This is the forearm of a camera robot, 40 a year, which holds a tilting wrist from both sides and two servo motors behind it, and must be light. From the wrist's tilt axis, with x forward and y across, its rear end at x −302 fits an 88 mm spigot 28 mm long with six radial M5 screws at x −285; one side takes a reducer (78 mm pilot from y 47 to 55, six M4 on 69 mm), the other a bearing carrier (40 mm pilot, four M4 on 50 mm, face at y −55). The wrist is 76 mm wide, its head is 78 mm across and reaches 76 mm out, and it tilts ±120°; the motors, 40 mm square and up to 114 mm long, lie across at x −105 and −156 with belts outside under covers, their leads come through the middle, and a fault brings 264 N m of bending to the rear end.

The fork has to hold two bores in line and leave the middle open, so it is cast in A356 with one core for the room and one for the throat. Sand tooling suits this volume, and both sides are bored after casting.

The cheeks are 14.5 mm thick and stand 81 mm apart, which leaves the wrist 2.5 mm on each side and its head, which also swings between them, 1.5 mm. The throat ends 62 mm behind the axis at mid-height, and its end wall falls back from there toward top and bottom. At 120° the head's corner reaches about 71 mm back, so a straight wall would be hit.

Square seats and openings let each motor lie across the arm on an adjustable plate, and the longer one passes into a round hole in the opposite cheek.

At the rear, a ring of 108 mm outside and 88 inside sees about 4 MPa at 264 N m. The countersunk radial holes keep the screw heads below the skin.

The part in CadQuery (millimetres):

```python
"""Forearm."""

import math
import cadquery as cq

PITCH = {2.5: 0.45, 3: 0.5, 4: 0.7, 5: 0.8, 6: 1, 6.35: 1.27, 8: 1.25, 10: 1.5, 12: 1.75, 16: 2}
CLEAR = {3: 3.4, 4: 4.5, 5: 5.5, 6: 6.6, 8: 9, 10: 11, 12: 13.5, 16: 17.5}
DRILL_POINT = 140
LEAD_IN = 0.5
DRAFT = 1


def on_y(y, way=1, x=0, z=0):
    return cq.Plane((x, y, z), (1, 0, 0), (0, way, 0))


def on_z(z, way=1, x=0, y=0):
    return cq.Plane((x, y, z), (1, 0, 0), (0, 0, way))


def polar(r, angle):
    return r * math.cos(math.radians(angle)), r * math.sin(math.radians(angle))


def ring(count, d, start=0.5):
    """Places on a bolt circle; start is in pitches."""
    return [polar(d / 2, (k + start) * 360 / count) for k in range(count)]


def four(x, y, about=(0, 0)):
    return [(about[0] + i * x, about[1] + j * y) for i in (-1, 1) for j in (-1, 1)]


FLAT, SIDE, END = cq.Plane.named("XY"), on_y(0, -1), cq.Plane.named("YZ")  # points on them are (x, y), (x, z) and (y, z)


def chamfered(profile):
    """The corners of a turned profile; (r, z, c) is cut back by c."""
    points = []
    for before, (r, z, *c), after in zip([profile[-1], *profile], profile, [*profile[1:], profile[0]]):
        for other in (before, after) if c else ((r + 1, z),):
            part = sum(c) / math.dist(other[:2], (r, z))
            points.append((r + (other[0] - r) * part, z + (other[1] - z) * part))
    return points


def lathe(profile, plane=FLAT):
    """A solid of revolution about the plane's z."""
    half = cq.Plane(plane.origin, plane.xDir, plane.xDir.cross(plane.zDir))
    return cq.Workplane(half).polyline(chamfered(profile)).close().revolve(360, (0, 0, 0), (0, 1, 0))


def holes(plane, points, d, mouth, end, kind="through", head=0):
    """Cutters for holes square to the plane, from the level mouth to the level end. kind: through, ream, tap or tap through. head: the diameter of a countersink."""
    r, depth = d / 2, abs(mouth - end)
    top = [(head / 2, 0), (r, r - head / 2)] if head else [(r, 0)]
    bottom = [(0, -depth)]
    if kind == "tap":
        core, deep = r - PITCH[d] / 2, depth + 2 * PITCH[d]
        point = core / math.tan(math.radians(DRILL_POINT / 2))
        bottom = [(core, -depth), (core, -deep), (0, -deep - point)]
    tool = lathe([(0, 0), *top, (r, -depth), *bottom]).solids().val()
    out = plane.zDir * math.copysign(1, mouth - end)
    places = [cq.Location(cq.Plane(plane.toWorldCoords((x, y, mouth)), normal=out)) for x, y in points]
    return cq.Workplane(obj=cq.Compound.makeCompound([tool.moved(place) for place in places]))


def seat(plane, size, floor, top, at=(0, 0), fit=0):
    """The cutter for a milled face, pocket or bore between two levels of the plane. size: a diameter, or (length, width, corner). fit: an H7 bore of this length, with a lead-in."""
    base = cq.Plane(plane.toWorldCoords((*at, floor)), plane.xDir, plane.zDir * math.copysign(1, top - floor))
    depth = abs(top - floor)
    if isinstance(size, tuple):
        length, width, corner = size
        return cq.Workplane(base).placeSketch(cq.Sketch().rect(length, width).vertices().fillet(corner)).extrude(depth)
    r = size / 2
    wall = [(r, fit - LEAD_IN), (r + LEAD_IN, fit), *[(r + LEAD_IN, depth)] * (depth > fit)] if fit else [(r, depth)]
    return lathe([(0, 0), (r, 0), *wall, (0, depth)], base)


CENTRE = [(0, 0)]
FOREARM = 660
BEND_MOTOR_CAP = 38
WAVE_D = 78
WAVE_NOSE = 60
WAVE_PCD = 69
WAVE_SEAT = 18
WAVE_SCREWS = ring(6, WAVE_PCD)
GAUGE_KEY = (24, 6, 2.9)
NOSE_X = 357
SEAM_X, CHEEK_Y, FORK_Y, SPIGOT = NOSE_X + 1 - FOREARM, 55, 40.5, 88
FOREARM_ROWS = [(-307, -54, 54, -54, 54, 2, 0), (-268, -54, 54, -54, 54, 2.1, 0), (-215, -51, 55, -54, 54, 2.8, 0), (-170, -49, 56, -51, 51, 3, 0), (-90, -48, 55, -46, 46, 3, 0), (-40, -47, 52, -36, 36, 3, 0)]
FOREARM_ROOM = [(-280, -40, 40, -40, 40, 2.1, 0), (-215, -44, 47, -47, 47, 2.8, 0), (-172, -39, 41, -47, 47, 4.5, 0), (-102, -37, 39, -47, 47, 4.5, 0), (-73, -25, 25, -47, 47, 5, 0)]
THROAT = [(-104, -70), (80, -70), (80, 70), (-104, 70), (-62, 25, 20), (-62, -25, 20)]
COVER_X = (-186, 43)
COVER_Z = 43
COVER_CORNERS = (14, 39)
COVER_SCREWS = [(x, i * 38) for x in (-170, -100, -36) for i in (-1, 1)]
BELT_5, BELT_6 = 105, 156  # between the pulleys
MOTOR_PLATE_SCREWS = four(14, 27)
PLUG_WINDOW, BEND_GAUGE_AT = (48, 62, 6), (-36, 0)  # the motors' leads come out through the window, to plugs under the far cover
TRUNNION_SCREWS, TRUNNION_PILOT = ring(4, 50), 40
BEND_Y = 29  # the output face of the bend reducer
BEND = on_y(BEND_Y, 1)
FOREARM_FAR = [
    seat(SIDE, (250, 112, 8), -CHEEK_Y, -59, at=(-70, 0)),
    seat(BEND, WAVE_D, WAVE_SEAT, CHEEK_Y - BEND_Y, fit=8),
    seat(BEND, WAVE_NOSE + 1, 10, WAVE_SEAT),
    seat(SIDE, (44, 44, 4), -44, -CHEEK_Y, at=(-BELT_5, 0)),
    seat(SIDE, PLUG_WINDOW, -34, -CHEEK_Y, at=(-BELT_6, 0)),
    seat(SIDE, GAUGE_KEY, -52, -56, at=(SEAM_X, 0)),
]
FOREARM_NEAR = [
    seat(SIDE, (250, 112, 8), CHEEK_Y, 59, at=(-70, 0)),
    seat(SIDE, TRUNNION_PILOT, 39, CHEEK_Y, fit=16),
    seat(SIDE, (44, 44, 4), 44, CHEEK_Y, at=(-BELT_6, 0)),
    seat(SIDE, BEND_MOTOR_CAP + 3, 40, CHEEK_Y, at=(-BELT_5, 0)),
]
FOREARM_REAR = [seat(END, 116, SEAM_X, SEAM_X - 4.5), seat(END, SPIGOT, SEAM_X + 28, SEAM_X, fit=28)]
FOREARM_COVER_THREADS = [holes(SIDE, COVER_SCREWS, 3, i * CHEEK_Y, i * (CHEEK_Y - 7), "tap") for i in (1, -1)]
FOREARM_PLATE_THREADS = [holes(SIDE, [(x - belt, z) for x, z in MOTOR_PLATE_SCREWS], 4, i * CHEEK_Y, i * 38, "tap through") for i, belt in ((1, BELT_6), (-1, BELT_5))]
FOREARM_BEND_THREADS = holes(BEND, WAVE_SCREWS, 4, WAVE_SEAT, FORK_Y - BEND_Y, "tap through")
FOREARM_TRUNNION_THREADS = holes(SIDE, TRUNNION_SCREWS, 4, CHEEK_Y, CHEEK_Y - 10, "tap")
SPIGOT_ANGLES, SPIGOT_SCREW_X = (30, 90, 150, 210, 270, 330), 17
FOREARM_SPIGOT_HOLES = [holes(cq.Plane((SEAM_X + SPIGOT_SCREW_X, 0, 0), (1, 0, 0), (0, *polar(1, a))), CENTRE, CLEAR[5], 55.5, 43, head=14.6) for a in SPIGOT_ANGLES]
FOREARM_STOP = holes(FLAT, [(-96, 0)], 5, -53, -45, "tap")
FOREARM_GAUGE_HOLE = holes(SIDE, [BEND_GAUGE_AT], 4, CHEEK_Y, FORK_Y, "ream")
HOLDER_SPINE = (-157, 6.5)
HOLDER_SCREWS = [(HOLDER_SPINE[0], i * 35) for i in (-1, 1)]
FOREARM_HOLDER_THREADS = holes(SIDE, HOLDER_SCREWS, 3, -CHEEK_Y, 9 - CHEEK_Y, "tap")


def outline(points):
    """A wire through the corners (x, y), or (x, y, radius) where one is rounded."""
    wire = cq.Wire.makePolygon([cq.Vector(p[0], p[1], 0) for p in points], close=True)
    for x, y, *r in points:
        if r:
            corner = [v for v in wire.Vertices() if (v.Center() - cq.Vector(x, y, 0)).Length < 1e-4]
            wire = wire.fillet2D(r[0], corner[:1])
    return wire


def oblong(w, h, r=0, at=(0, 0)):
    return outline([(at[0] + i * w / 2, at[1] + j * h / 2, *[r] * bool(r)) for i, j in ((-1, -1), (1, -1), (1, 1), (-1, 1))])


def drafted(wire, z0, z1):
    """A prism that narrows both ways from the parting, which is the plane SIDE."""
    halves = []
    for z in (z0, z1):
        if z:
            tip = wire.offset2D(-abs(z) * math.tan(math.radians(DRAFT)), "intersection")[0]
            halves.append(cq.Solid.makeLoft([wire, tip.translate(cq.Vector(0, 0, z))], True))
    solid = halves[0].fuse(*halves[1:]) if halves[1:] else halves[0]
    return cq.Workplane(obj=solid.moved(cq.Location(SIDE)))


def section(x, y0, y1, z0, z1, n, mid, slope):
    """The outline across X at x: y0 to y1 wide at height mid, z0 to z1 high. n: 2 an ellipse, 3 full, 6 nearly square. Both halves lean in from mid by slope, the draft."""
    y, half, edges = (y0 + y1) / 2, (y1 - y0) / 2, []
    for high in (z1 - mid, z0 - mid):
        lean = min(slope * abs(high), 0.6 * half)
        turns = [k * math.pi / 400 for k in range(401)]
        rise = [abs(math.sin(t)) ** (2 / n) if 0 < k < 400 else 0 for k, t in enumerate(turns)]
        fine = [cq.Vector(x, y + (half - lean * r) * math.copysign(abs(math.cos(t)) ** (2 / n), math.cos(t)), mid + high * r) for t, r in zip(turns, rise)]
        run = [0]
        for a, b in zip(fine, fine[1:]):
            run.append(run[-1] + (b - a).Length)
        points = [fine[0]]
        for k in range(1, 12):
            s = run[-1] * k / 12
            i = sum(length <= s for length in run) - 1
            points.append(fine[i] + (fine[i + 1] - fine[i]) * ((s - run[i]) / (run[i + 1] - run[i])))
        points.append(fine[-1])
        ways = [cq.Vector(0, -lean, way * high).normalized() * (run[-1] / 12) for way in (1, -1)]
        edges.append(cq.Edge.makeSpline(points, tangents=ways, parameters=list(range(13)), scale=False))
    return cq.Wire.assembleEdges(edges)


def rounded(s, depth):
    """Rows that close the end s over depth, flat with an edge of that radius."""
    x, y0, y1, z0, z1, n, mid = s
    out = []
    for f in (0.12, 0.2, 0.3, 0.4, 0.5, 0.6, 0.7, 0.8, 0.87, 0.93, 0.97, 0.99, 1):
        edge = abs(depth) * (1 - f)
        out.append((x + depth * (1 - math.sqrt(1 - f * f)), y0 + edge, y1 - edge, z0 + edge, z1 - edge, n, mid))
    return out


def even(rows):
    """Rows at even steps, on curves that pass through the given ones and never overshoot them: a loft through uneven sections bulges."""
    steps = [math.hypot(b[0] - a[0], max(abs(v - u) for u, v in zip(a[1:5], b[1:5]))) for a, b in zip(rows, rows[1:])]
    rates = [[(v - u) / h for u, v in zip(a, b)] for a, b, h in zip(rows, rows[1:], steps)]
    slopes = [rates[0], *([2 * p * q / (p + q) if p * q > 0 else 0 for p, q in zip(a, b)] for a, b in zip(rates, rates[1:])), rates[-1]]
    out, count = [], min(max(round(sum(steps) / 15), 20), 40)
    for i in range(count):
        s, k = i * sum(steps) / (count - 1), 0
        while k < len(steps) - 1 and s > steps[k]:
            s, k = s - steps[k], k + 1
        t, h = s / steps[k], steps[k]
        out.append([(1 + 2 * t) * (1 - t) ** 2 * a + t * (1 - t) ** 2 * h * p + t * t * (3 - 2 * t) * b + t * t * (t - 1) * h * q for a, b, p, q in zip(rows[k], rows[k + 1], slopes[k], slopes[k + 1])])
    return out


def body(rows, draft=1.5):
    """A smooth solid along X through rows (x, y0, y1, z0, z1, n, mid), laid on the plane SIDE."""
    rows = even(rows)
    near = [(rows[max(k - 1, 0)], rows[min(k + 1, len(rows) - 1)]) for k in range(len(rows))]
    steep = [min(math.hypot(1, max(abs(b[1] - a[1]), abs(b[2] - a[2])) / (b[0] - a[0])), 4) for a, b in near]
    place = cq.Location(SIDE)
    return cq.Workplane(obj=cq.Solid.makeLoft([section(*r, math.tan(math.radians(draft)) * s).moved(place) for r, s in zip(rows, steep)]))


def cover_face(grow=0):
    """The outline of the wrist covers, and of the cheeks that they lie on."""
    (rear, front), (small, large) = COVER_X, COVER_CORNERS
    return outline([(rear - grow, -COVER_Z - grow, small + grow), (front + grow, -COVER_Z - grow, large + grow), (front + grow, COVER_Z + grow, large + grow), (rear - grow, COVER_Z + grow, small + grow)])


def forearm_shape():
    return (
        body(FOREARM_ROWS)
        .intersect(drafted(oblong(400, 140, 0, (SEAM_X + 196.5, 0)), -60, 60))
        .union(drafted(cover_face(2), -58, 58))
        .union(lathe([(0, 45), (7, 45), (6, 53), (0, 53)], on_z(0, -1, -96)))
        .union(lathe([(0, 45), (9, 45), (7.5, 56, 1.5), (0, 56)], on_z(0, -1, -118)))
        .union(lathe([(0, 48), (8, 48), (6.5, 58, 1), (0, 58)], on_z(0, 1, -210)))
    )


def forearm_core():
    core = body(FOREARM_ROOM[:-1] + rounded(FOREARM_ROOM[-1], -5)[::-1])
    core = core.union(lathe([(0, -346), (41, -345), (41, -262), (0, -262)], END))
    for belt, way in ((BELT_5, -1), (BELT_6, 1)):
        core = core.union(drafted(oblong(39, 39, 6, (-belt, 0)), 0, way * 80))
    return core.union(drafted(oblong(PLUG_WINDOW[0] - 5, PLUG_WINDOW[1] - 5, 7, (-BELT_6, 0)), 0, -80))


def fork_core():
    return drafted(outline(THROAT), -FORK_Y, FORK_Y)


forearm = forearm_shape().cut(forearm_core()).cut(fork_core())
for cutter in [
    *FOREARM_FAR,
    *FOREARM_NEAR,
    *FOREARM_REAR,
    *FOREARM_COVER_THREADS,
    *FOREARM_PLATE_THREADS,
    FOREARM_BEND_THREADS,
    FOREARM_TRUNNION_THREADS,
    *FOREARM_SPIGOT_HOLES,
    FOREARM_STOP,
    FOREARM_GAUGE_HOLE,
    FOREARM_HOLDER_THREADS,
]:
    forearm = forearm.cut(cutter)

result = forearm
```
